At each end of a cart's steel tub a 15 kg battery slides in and out. This part spans the tub above the battery, holds its retaining bar and carries a panel of cable sockets.

Datum: the tub's end plane, its middle line, and the underside of the tub floor.
- The tub's side walls are 264 mm apart inside and 3 mm thick, with slots 20.5 mm long and 3 mm high, 82 mm in from the end, their upper edges at 294.
- The battery is 197 mm wide. With its cable boots it reaches a height of 190, and it moves straight out.
- The retaining bar needs two M5 threads at 121 mm to either side, height 186. It presses on the battery with 90 N.
- The socket panel needs two M5 threads in a level face at height 294, 32 mm in and 80 mm to either side.
- Outdoor use, with spray. 200 a year.

One folded sheet can give both faces that the neighbours need: an upright front for the bar and a level shelf for the sockets. The loads are small, so 2 mm S235 is enough, laser cut and folded once with a 2 mm inner radius. The fold also stiffens the span between the walls. Bare S235 would rust in the spray, so the panel is painted with the tub after welding, its threads plugged.

The front is 264 mm wide. Its opening is 216 mm wide and reaches up to height 200, which leaves 9.5 mm beside the battery and 10 mm above the boots. Below that, an ear 24 mm wide remains at each side and carries the bar's thread without narrowing the battery's way.

The shelf reaches 98 mm inward, past the slots in the walls. A 20 mm tab at each side enters them and, held against their upper edges, sets height and depth for welding. All four threads are pressed-in M5 nuts, since 2 mm of sheet is too thin to tap for screws that are often undone.

The model, in FreeCAD:

```python
"""End panel."""

import math
import FreeCAD as App
import Part
from FreeCAD import Vector

TUB_X, TUB_Y, TUB_T = 352, 135, 3
PANEL_T, PANEL_TOP, PANEL_EAR, BAY_TOP, BAY_Y = 2, 450, 322, 356, 108
SHELF_L, SHELF_TAB_X, SHELF_TAB_L = 98, 270, 20
KNOB_Y, KNOB_Z = 121, 342
SOCKET_FOOT_SCREW = (320, 80)
CLINCH = {3: (4.2, 6.3, 1.5), 4: (5.4, 7.9, 2), 5: (6.4, 8.7, 2), 6: (8.7, 11, 4)}  # hole, body, height
X = Vector(1, 0, 0)
Z = Vector(0, 0, 1)
SIDES = (-1, 1)


def block(x, y, z):
    """A box over three spans."""
    return Part.makeBox(x[1] - x[0], y[1] - y[0], z[1] - z[0], Vector(x[0], y[0], z[0]))


def fold(start, end, first, second, t, r):
    """A square bend about the line from start to end; first and second point from there to its two flats."""
    inner, outer = second * r, second * (r + t)
    points = [start + inner, end + inner, end + outer, start + outer]
    section = Part.Face(Part.makePolygon(points + points[:1]))
    return section.revolve(start, second.cross(first), 90)


def span(half):
    return -half, half


def corner(shape, *points):
    """The edges along x of a shape that lie at those points (y, z)."""
    return [e for e in shape.Edges
            if any(math.dist((e.CenterOfMass.y, e.CenterOfMass.z), p) < 0.01 for p in points)]


def make_end_panel():
    """Origin: the middle of the top outer corner, 294 above the tub floor's underside; x points out of the tub, z up.
    The constants count from the cart's middle and the ground: there the end plane is at x = 352, the floor's underside at z = 156."""
    t, half = PANEL_T, TUB_Y - TUB_T
    bottom, bay_top = PANEL_EAR - PANEL_TOP, BAY_TOP - PANEL_TOP

    front = block((-t, 0), span(half), (bottom, -2 * t))
    front = front.cut(block((-t - 1, 1), span(BAY_Y), (bottom - 1, bay_top)))
    front = front.makeFillet(3, corner(front, *[(s * BAY_Y, z) for s in SIDES for z in (bay_top, bottom)]))

    bend = fold(Vector(-2 * t, -half, -2 * t), Vector(-2 * t, half, -2 * t), X, Z, t, t)
    shelf = block((-SHELF_L, -2 * t), span(half), (-t, 0))
    tab_x = SHELF_TAB_X - TUB_X
    tabs = block((tab_x - SHELF_TAB_L / 2, tab_x + SHELF_TAB_L / 2), span(TUB_Y), (-t, 0))
    panel = front.multiFuse([bend, shelf, tabs]).removeSplitter()

    holes = []
    for s in SIDES:
        holes.append(Part.makeCylinder(CLINCH[5][0] / 2, t + 2,
                                       Vector(-t - 1, s * KNOB_Y, KNOB_Z - PANEL_TOP), X))
        holes.append(Part.makeCylinder(CLINCH[5][0] / 2, t + 2,
                                       Vector(SOCKET_FOOT_SCREW[0] - TUB_X, s * SOCKET_FOOT_SCREW[1], -t - 1), Z))
    return panel.cut(holes)


result = make_end_panel()
Part.show(result)
```
